- Links an air cylinder's rod to a guided slide without forcing the two into line.
- Rod: 8 mm diameter, with an M4 thread 10 mm deep in its end.
- Slide: a T-shaped slot open at its end face. The lip is 4 mm thick with a 5.6 mm wide gap; the room behind it is 4.4 mm deep and 14 mm wide.
- Retracted, the rod's end lies 5.5 mm inside an 11 mm hole in the cylinder's mounting plate. The slide must not touch that plate.
- In one place a floor runs 5 mm from the axis.
- Force: 120 N push, 90 N pull, at every machine cycle.
- 40 a year, indoors.

A rod and a guide never line up exactly, so the joint should carry force along the axis and leave the sideways direction free. A headed pin in the T-slot does this. Its 5 mm neck has 0.3 mm each side in the gap, while a neck length of 4.1 mm over the 4 mm lip leaves only 0.1 mm of lost motion.

The body is 8 mm in diameter, which clears the floor by 1 mm and enters the plate's hole. Its 7.5 mm collar keeps the slide 2 mm off the plate when the rod is in.

The weakest section is the 3 mm relief groove of the M4 stud: 90 N on 7.2 mm² is 13 MPa. Two flats, 6 mm across, take a spanner for tightening. The shape is round apart from these, so it is turned and threaded from 303, which cuts cleanly and does not rust; the flats are milled.

The part in FreeCAD (millimetres):

```python
"""Floating joint."""

import FreeCAD as App
import Part
from FreeCAD import Vector

PITCH = {3: 0.5, 4: 0.7, 5: 0.8, 6: 1, 8: 1.25, 12: 1.75}  # ISO 261 coarse
LEAD_IN = 0.5
JOINT_D, JOINT_NECK_D, JOINT_COLLAR, JOINT_NECK, JOINT_HEAD, JOINT_STUD = 8, 5, 7.5, 4.1, 3.9, 8  # floating joint, set with thread lock
JOINT_FLATS = 6


def disc(d, z0, z1):
    return Part.makeCylinder(d / 2, z1 - z0, Vector(0, 0, z0))


def spanner_flats(d, z0, z1):
    depth = d - JOINT_FLATS / 2
    return [
        Part.makeBox(depth, d, z1 - z0, Vector(x, -d / 2, z0))
        for x in (-d, JOINT_FLATS / 2)
    ]


def threaded_stud(d, length):
    """A stud below z = 0, with its relief groove and chamfer."""
    root = d / 2 - 0.7 * PITCH[d]
    relief = disc(2 * root, -1.5, 0)
    thread = disc(d, LEAD_IN - length, -1.5)
    tip = Part.makeCone(d / 2 - LEAD_IN, d / 2, LEAD_IN, Vector(0, 0, -length))
    return relief.multiFuse([thread, tip])


neck_top = JOINT_COLLAR + JOINT_NECK

joint = threaded_stud(4, JOINT_STUD).multiFuse([
    disc(JOINT_D, 0, JOINT_COLLAR),
    disc(JOINT_NECK_D, JOINT_COLLAR, neck_top),
    disc(JOINT_D, neck_top, neck_top + JOINT_HEAD),
])
joint = joint.cut(spanner_flats(JOINT_D, 0, 5)).removeSplitter()

result = joint
Part.show(result)
```
